- It passes the push on a drill bit from the front bearing back to a mode plate, and so keeps two hammer ratchets apart. When the plate is turned, it must move back 1.2 mm from rest, into the plate's notches.
- Datum: front face of the mode plate, z = 0.
- Bearing: outer ring 15 to 21 mm diameter, rear face at z = 21.1. The inner ring and a 14.1 mm snap ring turn and must not be touched.
- It slides in a tubular snout, bore 21.04, outside 29 mm, with three slots at 120 degrees, 3.3 mm wide at their narrow end.
- The plate's bore is 29.2 mm. Round the snout, stay inside 33.6 mm diameter.
- A spring of 18.2 to 20.6 mm diameter pushes forward at z = 10.9.
- An adjusting plate closes the slots from z = 16.1 on.
- 300 N, pulsating; greased. 300,000 a year.

The load starts on a ring inside the snout and must end on a plate outside it, so the part is a short tube with three arms that reach out through the slots. Sintered steel suits it: tube and arms have the same section along the press direction, in a few levels. It is hardened against wear from the plate.

The tube is 20.88 mm outside and 15.4 mm inside. It touches only the bearing's outer ring and clears the snap ring. Its rear end is the seat of the spring.

The arms are 3.1 mm wide and reach 16.5 mm radius, which puts about 1.9 mm of each on the plate. At 100 N an arm that is some 17 MPa. They join the tube over 4 mm of length; with a 5 mm lever the root sees about 60 MPa, and three times that if one arm carried everything. They end at z = 14.9, short of the adjusting plate. At rest 0.2 mm is left between arms and mode plate, so the spring seats the bearing, not the arms.

The model, in CadQuery:

```python
"""Thrust sleeve. Bears on the front bearing; its arms rest on the mode plate and keep the ratchets apart.

Here z = 0 is the rear end of the arms, at rest 0.2 mm in front of the mode plate's front face; z runs forward.
Names in _X are stations along the spindle, counted from the back of the tool.
"""

import cadquery as cq

SNOUT_BORE = 21.04
SNOUT_X = 136.2
SLOT_W = 3.3
SLOT_ANGLES = (0, 120, 240)
FRONT_BEARING = (12, 14.9, 21, 5)
SLEEVE_X = 121
ARM_X = 110.3
ARM_R = 16.5
FRONT_BEARING_X = SNOUT_X - FRONT_BEARING[3]

out = SNOUT_BORE / 2 - 0.08
arm_length = SLEEVE_X - ARM_X + 4

arms = (
    cq.Workplane("XY")
    .polarArray(ARM_R - 4, SLOT_ANGLES[0], 360, len(SLOT_ANGLES))
    .rect(8, SLOT_W - 0.2)
    .extrude(arm_length)
    .edges("|Z")
    .fillet(0.5)
    .cut(cq.Workplane("XY").circle(out).extrude(arm_length))
)

tube = (
    cq.Workplane("XY", origin=(0, 0, SLEEVE_X - ARM_X))
    .circle(out)
    .circle((FRONT_BEARING[1] + 0.5) / 2)
    .extrude(FRONT_BEARING_X - SLEEVE_X)
)

result = tube.union(arms)
```
